- Brings leads out of a hot, earthed steel pan without their touching its edge.
- The pan's wall is 1 mm thick, with an inner radius of 91 mm. The bush goes in a Ø10 hole.
- The pan's flange starts to curve out 8.1 mm above the hole's centre.
- Inside the pan, a 20 mm fibre blanket presses outward against the wall. Outside, there is 17 mm of free air.
- Passes two Ø2.2 leads side by side, at 230 V; in the second place a Ø3 sensor bulb is threaded through.
- The pan runs at about 135 °C, the blanket's inner side near 500 °C.
- Two per heater: 8,000 a year.

Leads straight from a 500 °C zone rule out common plastics, so the bush is steatite, pressed along its bore and fired. That asks for a plain shape without undercuts, and for loose fits, because fired parts vary in size.

The Ø9.4 tube has 0.6 mm of play in its hole. It is 5 mm long and stands almost 4 mm out of the wall, so a lead that bends down meets ceramic, not the steel edge. Its outer end has a 0.5 mm chamfer round the outside. Both mouths of the bore have a 1 mm radius, shaped before firing: on sharp edges the leads' glass braid would chafe through at 230 V. At the tube's end that still leaves 0.5 mm of flat face beside the chamfer.

A Ø15 collar, 3 mm thick, stays inside. The blanket pushes it against the wall, so the bush needs no fastener. It also bites into the blanket and keeps that from turning. Its 7.5 mm radius stays below the flange's curve.

The bore is Ø5.4: two leads side by side take about 4.6 mm, and the Ø3 bulb passes easily.

The part in OpenSCAD (millimetres):

```openscad
// Lead bush. Steatite lead-through high in the pan's wall; its collar also keys the insulation against turning
// Drawn on end: z runs along the bore and out of the pan, from 0 at the collar's face against the wall

$fn = 96;

TUBE_D = 9.4;
TUBE_L = 5;
TUBE_BORE = 5.4;
TUBE_CHAMFER = 0.5;
MOUTH_ROUND = 1;  // at both ends of the bore, where the leads bend
COLLAR_D = 15;
COLLAR_H = 3;

// The round of a bore mouth: a quarter turn from this angle, about a centre at height z
function mouth(z, start) = [
    for (a = [start : 7.5 : start + 90])
        [TUBE_BORE / 2 + MOUTH_ROUND * (1 + cos(a)), z + MOUTH_ROUND * sin(a)]
];

module bush() {
    rotate_extrude()
        polygon(concat(mouth(-COLLAR_H + MOUTH_ROUND, 180), [
            [COLLAR_D / 2, -COLLAR_H],
            [COLLAR_D / 2, 0],
            [TUBE_D / 2, 0],
            [TUBE_D / 2, TUBE_L - TUBE_CHAMFER],
            [TUBE_D / 2 - TUBE_CHAMFER, TUBE_L]
        ], mouth(TUBE_L - MOUTH_ROUND, 90)));
}

bush();
```
